A robot arm rides on top of a square steel tube, 180 x 180 x 5 mm with 10 mm corner radii, that rises out of a pedestal. The tube's open end needs a part to which the arm's seat can be bolted. The seat is a 20 mm plate with a 100 mm bore in the middle; its four countersunk M12 x 35 screws sit at ±56 mm from the centre both ways, and can only be driven from above. Cables and an air tube come up through the bore. The arm's moment reaches 1.15 kN m in any direction. When the lift is down, this part lies inside a 188 mm square opening in the pedestal's roof. Make it for 300 columns a year.

Nobody can hold nuts inside the tube, so the threads have to be in the part itself. It is a 15 mm plate of S235, plasma-cut and welded onto the end of the tube. The M12 screws reach 35 - 20 = 15 mm below the seat, so they use the whole thickness, more than eight turns, and end level with the underside.

The worst direction is the diagonal, where two opposite screws stand 158 mm apart and one of them carries 1150 / 0.158 = 7.3 kN. That is little for M12.

The outline repeats the tube's, 180 mm square with 10 mm corners. The plate therefore keeps the same 4 mm gap in the roof's opening as the tube does.

A square edge flush with the tube would leave the weld no room, though. There would be neither a corner for a fillet nor a groove to fill: a bead on the seam would stand out into the 4 mm gap, and ground flush it would leave only its shallow root to carry the arm. So the plate's lower outer edge has a bevel of 4 mm x 45° all round. That leaves 1 mm of the tube's 5 mm wall as a land, and the weld fills the groove and is ground flush.

The hole in the middle is 110 mm, 5 mm wider all round than the seat's bore. A small welding error then leaves no steel edge in the way of the cables.

CAD program (CadQuery, mm):

```python
"""Column cap."""

import cadquery as cq

COLUMN = 180
COLUMN_R = 10
COLUMN_CAP_T = 15
COLUMN_CAP_BEVEL = 4  # the weld's groove; it leaves a land of 1 on the column's wall

SEAT_BOLTS = [(x, y) for x in (-56, 56) for y in (-56, 56)]
SEAT_BORE = 100

cap = (
    cq.Workplane("XY")
    .box(COLUMN, COLUMN, COLUMN_CAP_T, centered=(True, True, False))
    .edges("|Z")
    .fillet(COLUMN_R)
    .faces("<Z")
    .edges()
    .chamfer(COLUMN_CAP_BEVEL)
    .faces(">Z")
    .workplane(origin=(0, 0, COLUMN_CAP_T))
    .hole(SEAT_BORE + 10)
    .faces(">Z")
    .workplane(origin=(0, 0, COLUMN_CAP_T))
    .pushPoints(SEAT_BOLTS)
    .hole(12)  # M12, tapped through
)

result = cap
```
